A drone's landing legs are held in split sockets and come off by hand. One lever on each socket must draw the split shut and stay shut under vibration.

Datum: the cross pin's axis, with the clamp bolt's axis running from it toward the socket.

- Eye bolt: shank 4 mm; eye 8 mm across, 5 mm wide, hole 4 mm.
- Cross pin: 4 x 10 mm steel dowel, fixed in the lever.
- The lever presses on a steel washer 12 mm across. A nut at the bolt's far end sets the grip.
- Bolt pull when shut: 600 N.
- Closing stroke: at least 0.5 mm.
- Shut, it points downward beside the leg. A flat plate lies 20 mm above the bolt, and the lever must still open by at least 120 degrees.
- Finger force at most 40 N. Outdoors; 400 a year.

A 600 N pull on a small pin rules out printed plastic, so I mill the lever from 6061 and anodise it. The cam has a 6 mm radius, and its centre lies 0.6 mm from the pin toward the washer. With friction of 0.2 at the cam and at the 2 mm radius of the pin, closing takes about 600 x (0.2 x (6 + 2) + 0.6)/35 = 38 N with a finger 35 mm from the pin. The lever is 39 mm long from the pin.

The cam's centre also lies 0.15 mm to one side, so the lever goes just past its tightest point. There the floor of the fork meets the bolt and stops it. Vibration would have to tighten the clamp before it could open.

The fork is 5.4 mm wide for the 5 mm eye, with a deeper pocket where the eye turns. That leaves two cheeks of 2.8 mm. The dowel is a press fit in a 3.97 mm hole. The handle narrows to about 9.4 mm and widens again toward the fingertip.

The model, in FreeCAD:

```python
"""Cam lever. The cam goes just past its centre before the floor of the fork meets the bolt."""

import math
import FreeCAD as App
import Part
from FreeCAD import Vector

PRESS = 0.03
CAM_R = 6
CAM_THROW = 0.6
CAM_PAST = 0.15
CAM_W = 11
LEVER_L = 39
CAM_PIN_D = 4
FORK_W = 5.4
FORK_ROOM = 4.3


def rounded(points):
    """A face through corners (x, y) or (x, y, radius)."""
    spots, marks = [Vector(p[0], p[1], 0) for p in points], []
    for i, p in enumerate(points):
        here = spots[i]
        a = (spots[i - 1] - here).normalize()
        b = (spots[(i + 1) % len(spots)] - here).normalize()
        r, half = p[2] if len(p) > 2 else 0, a.getAngle(b) / 2
        reach = r / math.tan(half)
        middle = here + (a + b).normalize() * (r / math.sin(half) - r) if r else None
        marks.append((here + a * reach, middle, here + b * reach))
    edges = []
    for i, (start, middle, end) in enumerate(marks):
        if (start - marks[i - 1][2]).Length > 1e-6:
            edges.append(Part.LineSegment(marks[i - 1][2], start).toShape())
        if middle is not None:
            edges.append(Part.Arc(start, middle, end).toShape())
    return Part.Face(Part.Wire(edges))


def both_sides(points):
    """Half an outline, continued by its mirror image about the y axis."""
    return points + [(-p[0], *p[1:]) for p in reversed(points)]


def lever_face():
    """The lever seen from its flat side: x across it, y along it."""
    return rounded(both_sides([(CAM_W / 2, 8), (CAM_W / 2, -7, 10), (4.5, -14, 20), (6.6, -29, 20), (6, -LEVER_L, 5.5)]))


def lever_forks():
    """The slot for the bolt and the deeper room for its eye, each with the height of its floor."""
    return [(rounded(both_sides([(FORK_W / 2, -9), (FORK_W / 2, end, 1.5)])), floor) for end, floor in ((10, -2.02), (FORK_ROOM, -FORK_ROOM))]


cam = Part.makeCylinder(CAM_R, 2 * CAM_W)
cam.Placement = App.Placement(Vector(-CAM_W, CAM_THROW, CAM_PAST), App.Rotation(Vector(0, 1, 0), 90))

# x of the outline runs along Y, y along Z
side = rounded([(-5, -1), (-3.5, -14, 30), (-2.5, -28, 30), (0.5, -LEVER_L, 1), (3, -LEVER_L, 1), (1.5, -27, 30), (1.5, -9, 8), (5, -3)])
side.Placement = App.Placement(Vector(-CAM_W, 0, 0), App.Rotation(Vector(1, 1, 1), 120))
part = cam.fuse(side.extrude(Vector(2 * CAM_W, 0, 0))).removeSplitter()

flat = lever_face()
flat.Placement = App.Placement(Vector(0, -10, 0), App.Rotation(Vector(1, 0, 0), 90))
part = part.common(flat.extrude(Vector(0, 20, 0)))

for fork, floor in lever_forks():
    fork.translate(Vector(0, 0, floor))
    part = part.cut(fork.extrude(Vector(0, 0, 2 * CAM_R)))

part = part.cut(Part.makeCylinder((CAM_PIN_D - PRESS) / 2, 2 * CAM_W, Vector(-CAM_W, 0, 0), Vector(1, 0, 0)))

result = part.removeSplitter()
Part.show(result)
```
